A touch terminal stands on the table beside an instrument cabinet, and this part frames it so that it keeps its place. Measure from the cabinet base's side face (x = 0), the terminal's middle line (y = 0) and the table (z = 0). The base's edge runs from z = 23 to 43 and has M4 threads at y = -95, 0 and 95, z = 36.5; stay below z = 43. Between z = 24 and 27 the terminal's body is 202 wide from x = 34.5, and its front part is 249 wide from x = 107 to 195. USB plugs, 16 wide and 8 high, enter its -y side at x = 67.5 and 90, centred at z = 19.2. A hand may rest on the middle of the outer edge with 20 N. The room is a dry laboratory, and 20 are needed a year.

The terminal carries itself, so I need a frame round it and no floor. I laser-cut it from 2.5 mm 5052-H32, which bends well, and powder-coat it. The underside lies at z = 24, which leaves 0.8 mm over a USB plug. The window clears the terminal's body by 2 mm at each side and its wide front by 1 mm. On the port side it widens already at x = 53, in front of the sockets.

That leaves strips only 10.5 mm wide, so three edges turn up into 11 mm lips. Where the port side's strip begins, half the hand's load gives 10 N × 155 mm / 68 mm³ = 23 MPa, which is low for this alloy. The lips stop short of the corners, so nothing needs welding there. An 18.5 mm flange turns up against the base and takes three M4 screws. Its top is at z = 42.5.

CAD program (build123d, mm):

```python
"""Tray. Here x counts from the cabinet's middle, so the base's side face is at x = 295, and z from the tray's underside, 24 above the table."""

from collections import namedtuple
from build123d import *

UP = (0, 0, 1)
DOWN = (0, 0, -1)
RIGHT = (1, 0, 0)
LEFT = (-1, 0, 0)
HANGING = (Align.CENTER, Align.CENTER, Align.MAX)
SIDES = (-1, 1)
CLEAR = {1.6: 1.8, 2: 2.4, 2.5: 2.9, 3: 3.4, 4: 4.5, 5: 5.5, 6: 6.6, 8: 9}
Holes = namedtuple("Holes", "spots along d depth through tap tap_depth sink seat seat_depth reamed fine", defaults=(True, 0, 0, 0, 0, 0, False, 0))


def drilled(d, depth, spots, along=DOWN, through=True):
    return Holes(spots, along, d, depth, through)


def grid(xs, ys, z):
    return [(x, y, z) for x in xs for y in ys]


def both(size, middle=0):
    return middle - size, middle + size


WIDTH = 590
TRAY_T, TRAY_X, TRAY_HALF, TRAY_FLAT, LIP_H, LIP_X, LIP_R = 2.5, (WIDTH / 2, 503), 136, 128, 11, (322, 497), 3
TRAY_WINDOW_R = 1.5
TRAY_WINDOW = [(327, -103), (348, -103), (348, -125.5), (491, -125.5), (491, 125.5), (399, 125.5), (399, 103), (327, 103)]  # the terminal stands on the table in this window, which is open in front of its ports
TRAY_FLANGE_H, TRAY_FLANGE_RUN = 18.5, 6  # turned up against the base's edge
TRAY_SCREWS = grid([TRAY_X[0] + TRAY_T], (-95, 0, 95), 12.5)
TRAY_HOLES = [drilled(CLEAR[4], TRAY_T, TRAY_SCREWS, LEFT)]


def cut_holes(groups):
    for h in groups:
        with Locations(*[Plane(p, z_dir=-Vector(h.along)).location for p in h.spots]):
            if h.tap and not h.through:
                Cylinder(h.d / 2, h.depth, align=HANGING, mode=Mode.SUBTRACT)
            Cylinder((h.tap or h.d) / 2, h.tap_depth or h.depth, align=HANGING, mode=Mode.SUBTRACT)
            if h.sink:
                Cone(h.d / 2 - 0.1, h.sink / 2, (h.sink - h.d) / 2 + 0.1, align=HANGING, mode=Mode.SUBTRACT)
            if h.seat:
                Cylinder(h.seat / 2, h.seat_depth, align=HANGING, mode=Mode.SUBTRACT)


def block(x, y, z, mode=Mode.ADD):
    with Locations((x[0], y[0], z[0])):
        Box(x[1] - x[0], y[1] - y[0], z[1] - z[0], align=(Align.MIN,) * 3, mode=mode)


def outline(points, radius=0):
    with BuildSketch(mode=Mode.PRIVATE) as shape:
        turning = sum(a[0] * b[1] - a[1] * b[0] for a, b in zip(points, [*points[1:], points[0]]))
        Polygon(*(points if turning > 0 else points[::-1]), align=None)
        if radius:
            fillet(shape.vertices(), radius)
    return shape.sketch


def lip_section(plane, run, height, thickness):
    """A flat run that is bent up; the plane's origin lies under the lip's outer face, and its x points outward."""
    with BuildSketch(mode=Mode.PRIVATE) as shape:
        with BuildLine():
            FilletPolyline((-run, thickness / 2), (-thickness / 2, thickness / 2), (-thickness / 2, height), radius=1.5 * thickness)
        trace(line_width=thickness)
    return plane * shape.sketch


def outward(x, y, way):
    return Plane((x, y, 0), x_dir=way, z_dir=Vector(way).cross(Vector(UP)))


with BuildPart() as tray:
    block((TRAY_X[0] + TRAY_FLANGE_RUN, LIP_X[1]), both(TRAY_FLAT), (0, TRAY_T))
    for side in SIDES:
        extrude(lip_section(outward(sum(LIP_X) / 2, side * TRAY_HALF, (0, side, 0)), TRAY_HALF - TRAY_FLAT, LIP_H, TRAY_T), (LIP_X[1] - LIP_X[0]) / 2, both=True)
    extrude(lip_section(outward(TRAY_X[1], 0, RIGHT), TRAY_X[1] - LIP_X[1], LIP_H, TRAY_T), TRAY_FLAT, both=True)
    extrude(lip_section(outward(TRAY_X[0], 0, LEFT), TRAY_FLANGE_RUN, TRAY_FLANGE_H, TRAY_T), TRAY_FLAT, both=True)
    fillet([e for e in tray.edges() if e.length < 2 * TRAY_T and e.center().Z > LIP_H - 0.1], LIP_R)
    extrude(outline(TRAY_WINDOW, TRAY_WINDOW_R), TRAY_T, dir=UP, mode=Mode.SUBTRACT)
    cut_holes(TRAY_HOLES)

result = tray.part
```
